The job: pass a small servo's torque into a reducer that turns a robot's gripper. Distances run from the motor's mounting face along its shaft.

- Shaft: 9 mm, 20 mm long, with a 3 mm key and an M3 thread in its end. The motor's pilot stands out 2 mm.
- A lip seal, 18 × 30 × 7, runs on the pinion between 5 and 12 mm.
- It drives three gears of 30 teeth, module 1, 20°, profile shift −0.3, spaced evenly round it on a radius of 22.5 mm. Their faces lie from 31 to 37 mm.
- Beyond the gears there is a bore of 20 mm, for whatever holds the pinion on.
- Torque 0.48 N m continuous, 1.44 N m peak; up to 6,000 rpm, reversing, in grease.
- The grease must not reach the motor along the shaft.
- 300 a year.

A centre distance of 22.5 mm with 30-tooth gears of module 1 calls for 15 teeth. A shift of +0.3 matches the gears' −0.3 and thickens the small pinion's roots.

The teeth begin 10.5 mm past the end of the shaft, so the pinion is a sleeve with a gear on its nose. The sleeve is 18 mm across, for the seal, and has a 1.5 mm chamfer that leads the lip on. A 12 mm neck follows. It lies under the 13.1 mm root circle, so the hob can run out. The teeth go from 30.5 to 38 mm and cover the gears with a little over at both ends.

Tooth load is small: 1.44 N m / 7.5 mm = 192 N, shared by three gears. Wear at 6,000 rpm decides the material. 16MnCr5 is hobbed, case-hardened, then ground on bore and seal seat.

The keyway is slotted, since the nose leaves a broach no way through, with a wider chip room behind it. An M3 screw through the nose pulls the pinion against the shaft's end, and a copper ring under its head stops the grease.

CAD program (FreeCAD, mm):

```python
"""Wrist pinion."""

import math
import FreeCAD as App
import Part
from FreeCAD import Vector

PRESS = 0.02  # on the diameter: the bore is this much over the shaft, so the pinion slides on
CLEAR = {3: 3.4, 4: 4.5, 5: 5.5, 6: 6.6, 8: 9, 10: 11, 12: 14}
BACKLASH = 0.1

# The servo's shaft
PILOT_HIGH = 2
SHAFT = 9
SHAFT_END = 20
KEY = (3, 10)
TIP_SCREW = 3

SLEEVE_LEAD = 1.5  # it leads the seal's lip on
TOPPING = 0.15  # of the module, off the tips: it leaves the shifted teeth a land of 0.45 modules or more for their case

# The pinion
SLEEVE = 18
SLEEVE_END = 22
NECK = 12
TEETH_Z = (30.5, 38)
MODULE = 1
TEETH = 15
SHIFT = 0.3
UP = Vector(0, 0, 1)


def polar(radius, angle):
    return Vector(radius * math.cos(math.radians(angle)), radius * math.sin(math.radians(angle)), 0)


def chamfered(profile):
    """The points of a profile (diameter, z), with a chamfer at each that has a third number."""
    points = []
    for k, (d, z, *size) in enumerate(profile):
        here = Vector(d / 2, 0, z)
        for other in (profile[k - 1], profile[(k + 1) % len(profile)]) if size else ():
            points.append(here + (Vector(other[0] / 2, 0, other[1]) - here).normalize() * size[0])
        points += [] if size else [here]
    return points


def turned(profile):
    """A solid of revolution about Z."""
    points = chamfered(profile)
    face = Part.Face(Part.makePolygon(points + [points[0]]))
    return face.revolve(Vector(0, 0, 0), UP, 360)


def gear_face(module, teeth, shift=0):
    """An involute spur gear's outline, 20 degrees, with a tooth on +x."""
    pressure = math.radians(20)
    pitch = module * teeth / 2
    base, tip, root = pitch * math.cos(pressure), pitch + module * (1 + shift), pitch - module * (1.25 - shift)
    thick = (math.pi * module / 2 + 2 * shift * module * math.tan(pressure) - BACKLASH) / (2 * pitch) + math.tan(pressure) - pressure

    def point(radius, tooth, hand):
        roll = math.acos(min(base / radius, 1))
        return polar(radius, 360 * tooth / teeth + hand * math.degrees(thick - math.tan(roll) + roll))

    def flank(tooth, hand):
        curve = Part.BSplineCurve()
        curve.interpolate([point(r, tooth, hand) for r in radii[::-hand]])
        return curve.toShape()

    start = max(base, root)
    radii, edges = [start, (2 * start + tip) / 3, (start + 2 * tip) / 3, tip], []
    for k in range(teeth):
        if start > root:
            edges.append(Part.LineSegment(point(root, k, -1), point(start, k, -1)).toShape())
        edges.append(flank(k, -1))
        edges.append(Part.Arc(point(tip, k, -1), polar(tip, 360 * k / teeth), point(tip, k, 1)).toShape())
        edges.append(flank(k, 1))
        if start > root:
            edges.append(Part.LineSegment(point(start, k, 1), point(root, k, 1)).toShape())
        edges.append(Part.LineSegment(point(root, k, 1), point(root, k + 1, -1)).toShape())
    return Part.Face(Part.Wire(edges))


def tip_diameter(module, teeth, shift=0):
    return module * (teeth + 2 + 2 * shift)


def tooth_gaps(module, teeth, shift, z):
    """The gaps of a spur gear, to take out of its blank."""
    high = z[1] - z[0]
    gear = gear_face(module, teeth, shift).extrude(UP * high)
    gear.translate(UP * z[0])
    return Part.makeCylinder(tip_diameter(module, teeth, shift) / 2 + 1, high, UP * z[0]).cut(gear)


keyway_top = SHAFT / 2 + {6: 2.8, 3: 1.4}[KEY[0]]  # DIN 6885

# The chip room behind the pinion's keyway: diameter, and where it begins
room = 2 * math.hypot(keyway_top, KEY[0] / 2) // 1 + 1
room_from = SHAFT_END - (3 if SHAFT > 12 else 4.5)

tip = tip_diameter(MODULE, TEETH, SHIFT - TOPPING)
mouth = PILOT_HIGH + 0.5
bore = SHAFT + PRESS
hole = CLEAR[TIP_SCREW]
profile = [(bore, mouth, 0.5), (SLEEVE, mouth, 0.5), (SLEEVE, SLEEVE_END, SLEEVE_LEAD), (NECK, SLEEVE_END), (NECK, TEETH_Z[0]), (tip, TEETH_Z[0]), (tip, TEETH_Z[1], 0.5),
           (hole, TEETH_Z[1]), (hole, SHAFT_END), (room, SHAFT_END), (room, room_from), (bore, room_from)]

# Turned by half a tooth, so that the seam falls in a gap and splits no tooth
blank = turned(profile).rotated(Vector(0, 0, 0), UP, 180 / TEETH)
keyway = Part.makeBox(keyway_top, KEY[0], SHAFT_END - 1, Vector(0, -KEY[0] / 2, 0))

result = blank.cut(keyway).cut(tooth_gaps(MODULE, TEETH, SHIFT, TEETH_Z))
Part.show(result)
```
